- Two of these stand across each side beam of a tracked undercarriage, 179 mm apart. They guide the slide that carries the track's idler, and support the rear cross beam.
- Datum: the slide's axis. The slide is a 60 mm square tube with 9 mm corners and needs 1.5 mm of play.
- The side beam is an 80 mm square S355 tube with 9 mm corners; its top is 40 mm below the datum.
- A flange for the cross beam is fixed to the inboard edges, in a plane 80 mm from the datum. It brings up to 8.6 kN to the pair.
- With a stone in the track, the slide presses down on the rear plate with 30 kN and up on the front one with 15 kN.
- Guide horns of the track pass 80 mm above the datum and may sag by 30 mm.
- 600 a year, for muddy work.

One flat profile can do both jobs, so the plate is laser-cut from 15 mm S355 with its window and notch, tumbled, and welded to the beam.

The window is 61.5 mm square. Its 6 mm corners are tighter than the slide's, so the slide bears on its flats: 30,000/(42 x 15) = 48 MPa. The strip under the window is only 9 mm high, but it rests on the beam's top.

The bar above the window has no such support. It is 15 mm high, and as a bar fixed at both ends it sees about 170 MPa from 15 kN. The plate's top is then 46 mm above the axis, below the sagging horns.

An 81 mm notch straddles the beam with 1 mm of play. Its legs reach 30 mm down both walls, so welds there carry the cross beam's load into the beam.

The model, in FreeCAD:

```python
"""Guide plate. About the slide's axis, with x toward the other track and y up."""

import FreeCAD as App
import Part
from FreeCAD import Vector

BELT_T = 25
LUG_H = 30
PATH_Z = LUG_H + BELT_T
WHEEL_D = 160
ROLLER_Z = PATH_Z + WHEEL_D / 2
BEAM = 80
HOUSING_DROP = 65
BEAM_BOTTOM = ROLLER_Z + HOUSING_DROP
BEAM_TOP = BEAM_BOTTOM + BEAM
CAP_R = 6
REAR_JOINT_U = 95
FRAME_FLANGE_T = 15
DECK_Z = BEAM_TOP + BEAM / 2
NOTCH_PLAY = 1  # of a plate that straddles a tube
SLIDE = 60
GUIDE_PLATE_T = 15
GUIDE_PLATE_OUT = 56
GUIDE_PLATE_ZS = (250, 366)
WINDOW = SLIDE + 1.5


def rounded_block(x, y, length, width):
    """A block of the plate's thickness, from its low corner, with its upright edges rounded."""
    block = Part.makeBox(length, width, GUIDE_PLATE_T, Vector(x, y, -GUIDE_PLATE_T / 2))
    upright = [e for e in block.Edges if e.BoundBox.ZLength > GUIDE_PLATE_T / 2]
    return block.makeFillet(CAP_R, upright)


low, high = (z - DECK_Z for z in GUIDE_PLATE_ZS)
plate = rounded_block(-GUIDE_PLATE_OUT, low, GUIDE_PLATE_OUT + REAR_JOINT_U - FRAME_FLANGE_T, high - low)
notch = rounded_block(-(BEAM + NOTCH_PLAY) / 2, -BEAM * 3 / 2, BEAM + NOTCH_PLAY, BEAM)
window = rounded_block(-WINDOW / 2, -WINDOW / 2, WINDOW, WINDOW)

result = plate.cut(notch).cut(window)
Part.show(result)
```
